Main plate of a small robot car; it carries everything. Datum: midway between the caster's screws, x across, y rearward, in mm.

- Below, M3: caster (±20, 0), its rim 30 across about the datum.
- Below, M2: motor brackets (±43.5, 121 and 141).
- Above, M3: pillars (±44.5, 30 and 44), (±18.5, 117.5), (0, 169.5); line boards (±30.5, 21.5); controller (35, 105.5), (-17, 100.4), (-17, 72.4); converter (-27.5, 65), (-42.5, 95).
- Line sensors, 5.8 across x by 10.2, pass down at (±9.7, 21.5).
- Motor leads with 2.54 mm pins pass at (±30, 116).
- Batteries 26.5 wide: above at x -18.5, tied at y 151.5; below at x 0, tied at y 111.
- Battery stops, tabs 10 x 3: (0, 88.7), (0, 144), (-18.5, 169.3).
- Tyres: inner faces x ±50, y 110 to 152.
- The head sweeps 27 mm about (0, 22.5); this plate must meet walls first.
- Load: 5.4 N car, centre of mass at y 87, held by the nose.
- 1,000 a year, indoors.

Every neighbour sits on one of two parallel faces, so a flat plate does the job. I laser-cut it from 3 mm acrylic: all the holes come in one pass, without tooling.

Held by the nose, the car bends the plate at the caster's screws with 5.4 x 87 = 470 N·mm. The section there is about 90 mm wide less two holes, which gives about 4 MPa, low for acrylic.

The sides stand at x ±48.5, 1.5 mm inside the tyres. The curved nose reaches y -17, about 12.5 mm ahead of the swinging head, and its rounded tips spread to about x ±65 to shield most of each tyre. The caster's rim sets the nose's reach: it comes to y -15, so with a nose at y -13.5 it would meet a wall 1.5 mm before the plate does. At y -17 the plate is 2 mm ahead of it. From y 148 the plate narrows to the tail.

Screw holes are 3.4 and 2.4 mm. Windows of 7.5 x 12 mm let the line sensors pass through already soldered to their boards. Each motor's leads get a 7 mm hole. Slots of 3 x 5 mm beside each battery take its tie, and the stops' slots have 0.3 mm of play for cement.

CAD program (CadQuery, mm):

```python
"""Base plate."""

import math
import cadquery as cq

SHEET = 3
M3_CUT, M2_CUT = 3.4, 2.4  # in the laser-cut sheet
TAB_PLAY = 0.3
PITCH = 2.54
BASE_HALF = 48.5
NOSE_Y, NOSE_R, NOSE_HALF = -17, 62, 24  # meets walls 2 mm ahead of the caster's rim
BUMPER_HALF, BUMPER_Y = 66.2, 22.5
WAIST_Y, TAIL_HALF, TAIL_Y = 148, 28, 177
LINE_WINDOW = (7.5, 12)
LEAD_HOLE, LEAD_HOLE_AT = 7, (30, 116)  # passes each motor's leads with their single pins on
FRONT_PILLARS = [(side * 44.5, y) for side in (1, -1) for y in (30, 44)]
TAIL_PILLAR = (0, 169.5)
AXLE_Y, MOTOR_X = 131, 48
GEARBOX_L = 9
BRACKET_HOLES = 20
CASTER_HOLES = 40
MODULE_HOLE_Y = 24
REFLEX_Y = 3.2
LINE_X, LINE_Y = 6.5, 21.5  # the middle of each line board's inner edge, from which its hole and sensor are measured
DRIVER_Y = 136
DRIVER_HOLES = 37
UNO_AT = (49, 108)
UNO_HOLES = [(14, 2.5), (66, 7.6), (66, 35.6), (15.2, 50.8)]  # the last lies too near a socket for a screw head
CONVERTER_AT = (-35, 80)
CONVERTER_HOLES = [(7.5, -15), (-7.5, 15)]
BATTERY_W = 26.5
BATTERY_CASE = 46.2
BATTERY_L = 51.7
UPPER_BAY = (-18.5, 121.3, 151.5)  # x, y of the foot, y of the tie: behind a pillar, with a straight way out at the rear
LOWER_BAY = (0, 90.5, 111)  # under the base plate, between the motors
TIE_T = 1.2
TIE_SLOT = (3, 5)
STOP_TAB = (10, 2.8)
STOP_PLAY = 0.3
SIDES = (1, -1)


def row(count, pitch=PITCH):
    """Places along x, centred on the origin."""
    return [((k - (count - 1) / 2) * pitch, 0) for k in range(count)]


def shifted(places, x, y):
    return [(u + x, v + y) for u, v in places]


CASTER_SCREWS = row(2, CASTER_HOLES)
BRACKET_X = MOTOR_X - GEARBOX_L / 2
BRACKET_SCREWS = [(side * BRACKET_X, AXLE_Y + way * BRACKET_HOLES / 2) for side in SIDES for way in SIDES]
DRIVER_SCREWS = [(side * DRIVER_HOLES / 2, DRIVER_Y + way * DRIVER_HOLES / 2) for way in (-1, 1) for side in SIDES]
PILLARS = [*FRONT_PILLARS, *DRIVER_SCREWS[:2], TAIL_PILLAR]
UNO_SCREWS = [(UNO_AT[0] - x, UNO_AT[1] - y) for x, y in UNO_HOLES[:3]]
LINE_SCREWS = [(side * (LINE_X + MODULE_HOLE_Y), LINE_Y) for side in SIDES]
BASE_BOARD_SCREWS = [*LINE_SCREWS, *UNO_SCREWS, *shifted(CONVERTER_HOLES, *CONVERTER_AT)]
LOW_STOP_AT = (UPPER_BAY[0], UPPER_BAY[1] + BATTERY_CASE + STOP_PLAY + SHEET / 2)
STOPS_AT = [(LOWER_BAY[0], LOWER_BAY[1] + BATTERY_L / 2 + way * (BATTERY_L / 2 + STOP_PLAY + SHEET / 2)) for way in (-1, 1)]

nose = (NOSE_HALF, NOSE_Y + NOSE_R - math.sqrt(NOSE_R**2 - NOSE_HALF**2))
half_angle = math.asin(NOSE_HALF / NOSE_R) / 2
nose_middle = (NOSE_R * math.sin(half_angle), NOSE_Y + NOSE_R * (1 - math.cos(half_angle)))

shape = (
    cq.Workplane("XY")
    .moveTo(0, NOSE_Y)
    .threePointArc(nose_middle, nose)
    .tangentArcPoint((BUMPER_HALF, BUMPER_Y), relative=False)
    .lineTo(BASE_HALF, BUMPER_Y)
    .lineTo(BASE_HALF, WAIST_Y)
    .lineTo(TAIL_HALF, TAIL_Y)
    .lineTo(0, TAIL_Y)
    .close()
    .extrude(SHEET)
    .edges(cq.NearestToPointSelector((BUMPER_HALF, BUMPER_Y, SHEET / 2)))
    .fillet(1)
    .edges("|Z")
    .edges(cq.selectors.BoxSelector((1, WAIST_Y - 1, 0), (BASE_HALF + 1, TAIL_Y + 1, SHEET)))
    .fillet(8)
    .edges(cq.NearestToPointSelector((BASE_HALF, BUMPER_Y, SHEET / 2)))
    .fillet(1.5)
    .mirror("YZ", union=True)
)

line_windows = (
    cq.Workplane("XY")
    .pushPoints([(side * (LINE_X + REFLEX_Y), LINE_Y) for side in SIDES])
    .rect(*LINE_WINDOW)
    .extrude(SHEET)
    .edges("|Z")
    .fillet(1)
)
tie_slots = (
    cq.Workplane("XY")
    .pushPoints([(x + side * (BATTERY_W + TIE_T) / 2, y) for side in SIDES for x, _, y in (UPPER_BAY, LOWER_BAY)])
    .rect(*TIE_SLOT)
    .extrude(SHEET)
    .edges("|Z")
    .fillet(1)
)

plate = (
    shape.faces(">Z")
    .workplane(origin=(0, 0, SHEET))
    .pushPoints(CASTER_SCREWS + PILLARS + BASE_BOARD_SCREWS)
    .hole(M3_CUT)
    .pushPoints(BRACKET_SCREWS)
    .hole(M2_CUT)
    .pushPoints([(side * LEAD_HOLE_AT[0], LEAD_HOLE_AT[1]) for side in SIDES])
    .hole(LEAD_HOLE)
    .pushPoints([LOW_STOP_AT, *STOPS_AT])
    .rect(STOP_TAB[0] + TAB_PLAY, SHEET + TAB_PLAY)
    .cutThruAll()
    .cut(line_windows)
    .cut(tie_slots)
)

result = plate
```
